Self-closing cover over the outlet of an outdoor car charger. Sizes in mm from the outlet's centre; Z back from the charger's front.

- Hinge: Ø3 pin, 43 above centre at Z 5.8, held in two lugs from X 15.2 to 19 on each side. Opens by 105°.
- Outlet: round rim at Z 3.8, outer Ø59; flange around it at Z 13.5. The recess wall is at radius 48 at the sides and runs on at 45° above and below, to a flat 50.8 above centre at the pin's depth and a tip 63 below.
- Seal: a soft ring glued to the cover's inner face, foot from radius 19.5 to 23.7, free height 2.8. It should be squeezed by 0.7 and no more.
- Spring: coil Ø7.8 × 24 round the pin; its Ø1.1 leg pushes the cover at X 11.4, about 11 below the pin.
- A gloved finger must find an edge to lift at the bottom.
- 20 J impact, sun, rain; flame-retardant.
- 20,000 a year.

Impact and weather point to polycarbonate, moulded in a flame-retardant grade with a 2.2 mm wall. The body is a shallow dish, Ø89, with a skirt back to Z 10 that sheds rain past the rim.

The inner face lies at Z 1.7. That leaves 2.1 to the rim, so the 2.8 seal gives 0.7. Two feet, 11.8 tall, land on the flange at Z 13.5 and stop the cover there; a slam or a push can't crush the lip.

A 30 wide tab reaches 50 below centre, 5.5 beyond the dish, for the finger. The upper tab, also 30 wide, runs between the lugs with 0.2 a side. Inside it, two 2 mm cheeks carry the pin in Ø3.2 holes and leave 25 for the spring. A small eye takes the spring's leg.

The gaps in the skirt lean by 4°, so the mould halves slide shut without scuffing. Side pins form the hinge holes and the eye.

CAD program (FreeCAD, mm):

```python
"""Flap."""

import math
import FreeCAD as App
import Part
from FreeCAD import Vector

DRAFT = 0.6
SHUT_OFF = 4  # lean of an edge along which the mould's halves slide shut
PROUD = 0.5  # how far the flap's face stands out in front of Z 0
RECESS = 17
SOCKET_T = 3.5
FLAP_R, PLATEAU_R, FLAP_T, FLAP_SKIRT = 44.5, 35, 2.2, 10
TAB_W, TAB_LOW, TAB_TOP, TAB_SKIRT, TAB_GAP = 30, -50, 47.5, 6, 25.4
HINGE_Y = 43
HINGE_Z = 5.8
PIN_D = 3
PIN_L = 38
LUG_R = 3.7
WIRE = 1.1
COIL_D = 6.7
COIL_TURNS = 19.75
COIL_PITCH = 1.15
LONG_LEG = 13
EYE_D = 1.5
LEG_X = COIL_TURNS * COIL_PITCH / 2
EYE = Vector(LEG_X, HINGE_Y - LONG_LEG + 2, HINGE_Z + (COIL_D + WIRE - EYE_D) / 2)


def outline(corners, grow=0):
    """A closed wire from its corners, (X, Y, radius) counterclockwise, offset outwards by grow."""
    points = [Vector(x, y, 0) for x, y, r in corners]
    rounds = []
    for i, point in enumerate(points):
        before = (point - points[i - 1]).normalize()
        after = (points[(i + 1) % len(points)] - point).normalize()
        half = before.getAngle(after) / 2
        to_centre = (after - before).normalize()
        side = 1 if before.cross(after).z > 0 else -1  # -1 at a hollow corner
        radius = corners[i][2] + side * grow
        corner = point - to_centre * (side * grow / math.cos(half))
        reach = radius * math.tan(half)
        middle = corner + to_centre * (radius / math.cos(half) - radius)
        rounds.append((corner - before * reach, middle, corner + after * reach, radius))
    edges = []
    for i, (start, middle, end, radius) in enumerate(rounds):
        edges.append(Part.LineSegment(rounds[i - 1][2], start).toShape())
        if radius > 0:
            edges.append(Part.Arc(start, middle, end).toShape())
    return Part.Wire(edges)


def drafted(corners, grow, wide, narrow, angle=DRAFT):
    """An outline drawn out from depth wide, where it is true to size, to depth narrow."""
    shrink = abs(narrow - wide) * math.tan(math.radians(angle))
    return Part.makeLoft([outline(corners, grow).translated(Vector(0, 0, wide)),
                          outline(corners, grow - shrink).translated(Vector(0, 0, narrow))], True, True)


def drafted_block(x, y, length, width, low, high):
    """A block centred on X, Y, true to size at depth low and narrower at depth high."""
    shrink = (high - low) * math.tan(math.radians(DRAFT))
    a, b = length / 2, width / 2
    block = Part.makeWedge(-a, low, -b, -b + shrink, -a + shrink, a, high, b, b - shrink, a - shrink)
    return block.rotated(Vector(0, 0, 0), Vector(1, 0, 0), 90).translated(Vector(x, y, 0))


def flap_body(wall):
    """The flap's outside, less a wall: a plateau that flares into two tabs, on a bevelled ring."""
    top = wall - PROUD
    profile = outline([(0, top, 0), (PLATEAU_R - 0.6 - wall, top, 0), (PLATEAU_R - wall, top + 2, 0),
                       (FLAP_R - 0.3 - wall, 5.5 + 0.6 * wall, 3.5 - wall),
                       (FLAP_R - wall, FLAP_SKIRT + wall, 0), (0, FLAP_SKIRT + wall, 0)])
    face = Part.Face(profile).rotated(Vector(0, 0, 0), Vector(1, 0, 0), 90)
    body = face.revolve(Vector(0, 0, 0), Vector(0, 0, 1), 360)
    tabs = [(TAB_W / 2, TAB_LOW, 9), (TAB_W / 2, -PLATEAU_R, 6), (25, -23, 4), (25, 21, 4), (TAB_W / 2, 31.5, 5), (TAB_W / 2, TAB_TOP + 3 * wall, 3)]
    tabs += [(-x, y, r) for x, y, r in tabs[::-1]]
    return body.fuse(drafted(tabs, -wall, TAB_SKIRT + 3 * wall, top, 1.5)).removeSplitter()


def flap_gaps():
    """The gaps in the flap's rim, under both tabs and between the hinge's cheeks."""
    gaps = []
    for half, z, y in ((TAB_W / 2, TAB_SKIRT, -2 * FLAP_R), (TAB_GAP / 2, FLAP_T - PROUD, TAB_TOP - 1)):
        wide = half + (FLAP_SKIRT - z) * math.tan(math.radians(SHUT_OFF))
        profile = Part.makePolygon([Vector(-half, y, z), Vector(half, y, z), Vector(wide, y, FLAP_SKIRT),
                                    Vector(-wide, y, FLAP_SKIRT), Vector(-half, y, z)])
        gaps.append(Part.Face(profile).extrude(Vector(0, 2 * FLAP_R - y, 0)))
    return gaps[0].fuse(gaps[1])


inside, cheek = FLAP_T - PROUD, 2
flap = flap_body(0).cut(flap_body(FLAP_T)).cut(flap_gaps())

# room for the socket's lugs
room = 10 + 2 * FLAP_SKIRT * math.tan(math.radians(DRAFT))
for side in (-1, 1):
    flap = flap.cut(drafted_block(side * (TAB_W + 10) / 2, HINGE_Y, room, room, 0, FLAP_SKIRT))
flap = flap.removeSplitter()

added = []
for side in (-1, 1):
    added.append(drafted_block(side * (TAB_W - cheek - 1) / 2, HINGE_Y - 3.9, cheek, 14.2, inside, HINGE_Z + LUG_R))
    # feet, which land on the socket's flange and set the seal's squeeze
    added.append(drafted_block(side * TAB_W / 4, -PLATEAU_R - 3, 1.4, 6, inside, RECESS - SOCKET_T))
added.append(drafted_block(EYE.x, EYE.y, 6.6, 1.6, inside, EYE.z + 2.6))  # eye for the spring's long leg
flap = flap.multiFuse(added).removeSplitter()

flap = flap.cut(Part.makeCylinder(EYE_D / 2, 3, EYE - Vector(0, 1.5, 0), Vector(0, 1, 0)))
flap = flap.cut(Part.makeCylinder(PIN_D / 2 + 0.1, PIN_L, Vector(-PIN_L / 2, HINGE_Y, HINGE_Z), Vector(1, 0, 0)))

result = flap.removeSplitter()
Part.show(result)
```
